We need 400 a year of a plate that carries a gripper's sliding jaw from below and stops its hand lever. Measured from the front of the mounting cap and from the cylinder axis, it fits under a frame bar lying 8 to 15.5 mm off the axis, with 2 mm dowels at 12 and 24 mm and countersunk M2.5 screws at 6 and 30 mm, all 11.75 mm off; the jaw runs on it between 3 and 8 mm off the axis, with 0.06 mm of play in height. The lever's lower tab must come to rest against its front edge at 33.5 mm, 5.4 mm off the axis, with up to 340 N if the operator pulls hard, and nothing may stand more than 3 mm below the frame bar.

Nothing here is more than a flat outline with four holes, so a laser cuts it from 42CrMo4 sheet without a die, which suits 400 a year. The holes are then drilled in a jig.

Both faces are ground, because the jaw runs on the upper one and its play is only 0.06 mm. The plate is 2.5 mm thick. The countersinks go 1.3 mm deep and leave 1.2 mm of metal beneath them, and the whole stays within the 3 mm allowed.

It reaches from 2 mm to 33.5 mm, where its plain front edge is the lever's stop, and from the frame bar's outer side to about 1 mm from the axis, so the whole width of the jaw is carried. Dowel holes of 2.07 mm slip over the pins with room for nickel plating.

CAD program (build123d, mm):

```python
"""Base plate. Carries the slide from below; z = 0 is the face that lies on the nose"""

from build123d import *

SMALL_CLEAR = 2.9
NOSE_NEAR = -15.5
NOSE_FAR = -8
ROW_Y = (NOSE_NEAR + NOSE_FAR) / 2
COVER_SCREWS_X, DOWELS_X = (6, 30), (12, 24)
PIN_D = 2
BASE_DOWEL_D = PIN_D + 0.07                 # slips over a dowel, with room for the nickel
SLIDE_W, SLIDE_GAP = 5, 0.03                # its running play
COVER_FROM = 2
COVER_TO = 33.5
COVER_R = 0.4
LIP_IN = NOSE_FAR + SLIDE_W + SLIDE_GAP
LIP_T = 2
BASE_T = 2.5
SINK_D = 5.5


def outline(corners, plane=Plane.XY):
    """A sketch through corners (x, y), or (x, y, radius) where rounded."""
    with BuildSketch(plane) as sketch:
        with BuildLine():
            Polyline([corner[:2] for corner in corners], close=True)
        make_face()
        for x, y, radius in (corner for corner in corners if len(corner) == 3):
            fillet(sketch.vertices().sort_by_distance((x, y, 0))[0], radius)
    return sketch.sketch


COVER_PLAN = [(COVER_FROM, NOSE_NEAR, COVER_R), (COVER_TO, NOSE_NEAR, COVER_R), (COVER_TO, LIP_IN + LIP_T, COVER_R), (COVER_FROM, LIP_IN + LIP_T, COVER_R)]

with BuildPart() as plate:
    extrude(outline(COVER_PLAN, Plane.XY.offset(-BASE_T)), BASE_T)
    with Locations([Location((x, ROW_Y, -BASE_T), (180, 0, 0)) for x in COVER_SCREWS_X]):
        CounterSinkHole(SMALL_CLEAR / 2, SINK_D / 2, counter_sink_angle=90)
    with Locations([(x, ROW_Y) for x in DOWELS_X]):
        Hole(BASE_DOWEL_D / 2)

result = plate.part
```
